A spring-loaded lever presses a roller on the welding wire. Put the datum on its pivot, a 10 mm shoulder screw 25 mm long, and take heights from the feeder's top face, where the pivot stands.

The pressure roller is a 6200 bearing (10 × 30 × 9 mm) at x −4, y 37. Its upper face is at height 10.5, and it hangs on a shoulder screw with M8 thread. The spring sits on an M8 stud along x at y 137, height −6, and pushes toward −x on a face at x 8. The roller needs up to 2.1 kN, so the spring gives up to 570 N. The roller must be able to move 2.5 mm toward −x.

A wire straightener stands in between. Its slide reaches height 10, a roller 21 mm across at (−10, 101) reaches 11.9, and the screw head on that roller, 13 mm across, reaches 17.5. The feeder's side is at x −11 beside the spring. Make 50 a year.

The spring and the roller lie on the same side of the pivot, 137 and 37 mm away, so the lever multiplies the force by 3.7. The straightener is in the direct way. I therefore run the lever above its slide, with the underside at height 13, and crank it outward past the screw head. When the roller moves in by 2.5 mm, the bar there moves 6.8 mm, and the crank still leaves 1.7 mm to the screw head.

The bar is 14 mm wide and 11.9 mm thick. At its narrow end the bending stress is 570 × 52 / (11.9 × 14² / 6) = 76 MPa. The spring also pushes 25 mm below the bar's middle and twists it, which adds a shear of 570 × 25 / (0.218 × 14 × 11.9²) = 33 MPa. Together that is √(76² + 3 × 33²) = 95 MPa, easy for S235.

Three parts reach down from it: a 20 mm boss that guides on the pivot, a short boss that sets the bearing's height, and an 8 mm tail for the spring. Its 9.5 mm hole lets the lever swing round the stud. With so many levels, it is milled from one block, then tumbled and zinc-plated.

The part in FreeCAD (millimetres):

```python
"""Pressure lever. Cranked round the straightener, so that it swings until the rollers meet.

x and y count from the feed roller's axis, which puts the pivot at (46, -37).
z counts from the welding head's rotary axis, which puts the feeder's top face at 52.
"""

import FreeCAD as App
import Part
from FreeCAD import Vector
from math import acos, atan2, cos, degrees, hypot, radians, sin, tan

LEAD_IN = 0.5
BEARING = {708: (8, 22, 7), 6002: (15, 32, 9), 6004: (20, 42, 12), 6200: (10, 30, 9), 6201: (12, 32, 10)}  # 708: angular contact
GEAR_TOP = 22
GEAR_COVER_T = 10
DECK = GEAR_TOP + GEAR_COVER_T
WIRE_D, WIRE_Z = 4, 58
FEED_ROLLER_D = 49
ROLLER_W = 12
WIRE_PROUD = 0.5
WIRE_X = FEED_ROLLER_D / 2 + WIRE_PROUD
INSULATOR_T = 4
FEED_BOTTOM, FEED_TOP = DECK + INSULATOR_T, WIRE_Z - ROLLER_W / 2
STRAIGHTENER_Y = 64
PIVOT = (46, -37)
PRESSURE_X = WIRE_X + WIRE_D / 2 + BEARING[6200][1] / 2
LEVER_BORE, LEVER_UNDER, LEVER_TOP, LEVER_BAR_X, LEVER_TAIL_X, LEVER_TAIL_T, LEVER_TAIL_W = 10, 65, 77, (51, 65), 46, 8, 22
STUD_Y = 100
STUD_Z = 46
X = Vector(1, 0, 0)
Z = Vector(0, 0, 1)


def polar(r, angle):
    return Vector(r * cos(radians(angle)), r * sin(radians(angle)), 0)


def line(start, end):
    return Part.LineSegment(start, end).toShape()


def on_circle(circle, angle):
    """The point of an (x, y, radius) circle at an angle."""
    x, y, r = circle
    return Vector(x, y, 0) + polar(r, angle)


def arc(circle, start, end):
    """The part of an (x, y, radius) circle between two angles."""
    return Part.Arc(*[on_circle(circle, a) for a in (start, (start + end) / 2, end)]).toShape()


def tangent(first, second):
    """The angle at which the outer tangent touches two circles, given anticlockwise."""
    (x, y, r), (u, v, s) = first, second
    return degrees(atan2(v - y, u - x) - acos((r - s) / hypot(u - x, v - y)))


def rounded(points, radii):
    """The edges of an open polyline with its inner corners rounded."""
    edges, start = [], points[0]
    for before, corner, after, r in zip(points, points[1:], points[2:], radii):
        u = (before - corner).normalize()
        v = (after - corner).normalize()
        half = u.getAngle(v) / 2
        a = corner + u * (r / tan(half))
        b = corner + v * (r / tan(half))
        middle = corner + (u + v).normalize() * (r / sin(half) - r)
        edges += [line(start, a), Part.Arc(a, middle, b).toShape()]
        start = b
    return edges + [line(start, points[-1])]


PRESSURE_TOP = WIRE_Z + BEARING[6200][2] / 2

tail_x, tail_y = (LEVER_TAIL_X, LEVER_TAIL_X + LEVER_TAIL_T), (STUD_Y - LEVER_TAIL_W / 2, STUD_Y + LEVER_TAIL_W / 2)
(left, right), knee = LEVER_BAR_X, STRAIGHTENER_Y - 16

# Outline, anticlockwise from the pivot
pivot_end = (*PIVOT, 10)
bend = ((left + right) / 2, knee, (right - left) / 2)
pressure_end = (PRESSURE_X, 0, 10)
to_bend = tangent(pivot_end, bend)
to_pressure = tangent(bend, pressure_end)
to_pivot = tangent(pressure_end, pivot_end)

# Where the bar's left side meets the tangent to the pressure end
inner_y = knee + bend[2] * (1 + cos(radians(to_pressure))) / sin(radians(to_pressure))

tail = rounded(
    [
        Vector(right, knee, 0),
        Vector(right, tail_y[0], 0),
        Vector(tail_x[1] + 3, tail_y[1], 0),
        Vector(tail_x[0], tail_y[1], 0),
        Vector(tail_x[0], tail_y[0], 0),
        Vector(left, tail_y[0] - 12, 0),
        Vector(left, inner_y, 0),
        on_circle(pressure_end, to_pressure),
    ],
    [10, 1.5, 1.5, 1.5, 10, 10],
)
outline = Part.Wire(
    [arc(pivot_end, to_pivot, to_bend), line(on_circle(pivot_end, to_bend), on_circle(bend, to_bend)), arc(bend, to_bend, 0)]
    + tail
    + [arc(pressure_end, to_pressure, to_pivot), line(on_circle(pressure_end, to_pivot), on_circle(pivot_end, to_pivot))]
)
bar = Part.Face(outline).extrude(Z * (LEVER_TOP - 0.1 - LEVER_UNDER))
bar.translate(Z * LEVER_UNDER)

# Bosses and tail below the bar
pivot_boss = Part.makeCylinder(10, LEVER_UNDER - FEED_TOP - 0.1, Vector(*PIVOT, FEED_TOP + 0.1))
pressure_boss = Part.makeCylinder(7.5, LEVER_UNDER - PRESSURE_TOP, Vector(PRESSURE_X, 0, PRESSURE_TOP))
tail_plate = Part.makeBox(LEVER_TAIL_T, LEVER_TAIL_W, LEVER_UNDER - FEED_BOTTOM, Vector(tail_x[0], tail_y[0], FEED_BOTTOM))
tail_plate = tail_plate.makeFillet(1.5, [e for e in tail_plate.Edges if e.BoundBox.ZLength > 1])
lever = bar.multiFuse([pivot_boss, pressure_boss, tail_plate]).removeSplitter()

# Pivot bore with its lead-in, pressure roller's thread, stud hole
pivot_face = Vector(*PIVOT, FEED_TOP + 0.1)
lever = lever.cut(Part.makeCylinder(LEVER_BORE / 2, LEVER_TOP - FEED_TOP, pivot_face))
lever = lever.cut(Part.makeCone(LEVER_BORE / 2 + LEAD_IN, LEVER_BORE / 2, LEAD_IN, pivot_face))
lever = lever.cut(Part.makeCylinder(8 / 2, LEVER_TOP - PRESSURE_TOP, Vector(PRESSURE_X, 0, PRESSURE_TOP)))
lever = lever.cut(Part.makeCylinder(9.5 / 2, LEVER_TAIL_T, Vector(tail_x[0], STUD_Y, STUD_Z), X))

result = lever
Part.show(result)
```
